Users clamp an M8 threaded sensor upright in a channel in the side of a gripper's body. This part holds it there, and must let go for adjustment with one common key.

- The body's face is flat and 24 mm wide; its lower edge is 8 mm below the fixing bolts.
- The channel is 8.1 mm wide and centred on the face. Pushed to its back, the sensor stands out of the face by about 0.65 mm.
- Two M3 × 8 cap screws, heads 5.5 × 3, enter threads 12.6 mm apart on a level line, one each side of the channel. They are tightened to 0.5 N m.
- An open jaw above stands out 6 mm; holder and screws should not stand out further.
- The sensor's thread must not be crushed. Expect oil, coolant and 5 to 60 °C.
- 2,000 a year.

The holder should be softer than the sensor's thread yet stiff enough to clamp it, and stand oil. PBT with 30% glass does that. At 2,000 a year a small mould can pay if it opens straight, without slides, so every feature opens to the front or the back, and the sides have 0.6° of draft.

The plate is 20.5 × 11.6 × 5.3 mm, within the face and the 6 mm limit. The screw heads sink 3.5 mm, which hides them and leaves 1.8 mm under each. Between the screws the plate stays solid, because there it bridges the sensor.

A notch 3.8 mm wide and about 0.7 mm deep runs up the back. The sensor touches only its two edges. Its thread sinks into them by about 0.15 mm, and then the holder seats flat on the body. The screws tighten against the body, so they cannot crush the sensor, and the bitten edges keep it from sliding.

The part in CadQuery (millimetres):

```python
"""Sensor holder. Solid between its bolts, where it bridges the sensor."""

from math import sqrt
import cadquery as cq

EDGE = 0.3
SCREW_HOLE_D = 3.4
HOLDER_W = 20.5
HOLDER_H = 11.6
HOLDER_T = 5.3
HOLDER_CORNER_R = 2.5
HOLDER_PITCH, HOLDER_SINK_D, HOLDER_SINK_L, DRAFT = 12.6, 6.2, 3.5, 0.6
HOLDER_NOTCH_W, HOLDER_NOTCH_R = 3.8, 3
HOLDER_SINK_R = 0.25


def holder_front():
    """The sensor holder with a plain back."""
    outline = cq.Sketch().rect(HOLDER_W, HOLDER_H).vertices(">Y").fillet(HOLDER_CORNER_R)
    sinks = (
        cq.Workplane("XY", origin=(0, 0, HOLDER_T))
        .rarray(HOLDER_PITCH, 1, 2, 1)
        .circle(HOLDER_SINK_D / 2)
        .extrude(-HOLDER_SINK_L, taper=DRAFT)
        .faces("<Z")
        .edges()
        .fillet(HOLDER_SINK_R)
    )
    return (
        cq.Workplane("XY")
        .placeSketch(outline)
        .extrude(HOLDER_T, taper=DRAFT)
        .faces(">Z")
        .edges()
        .fillet(EDGE)
        .cut(sinks)
        .faces(">Z")
        .workplane(origin=(0, 0, 0))
        .rarray(HOLDER_PITCH, 1, 2, 1)
        .hole(SCREW_HOLE_D)
    )


# The sensor's thread sinks about 0.15 into the notch's two edges, and the holder then seats flat on the body
notch = (
    cq.Workplane("XZ")
    .center(0, -sqrt(HOLDER_NOTCH_R**2 - (HOLDER_NOTCH_W / 2) ** 2))
    .circle(HOLDER_NOTCH_R)
    .extrude(HOLDER_W / 2, both=True)
)

result = holder_front().cut(notch)
```
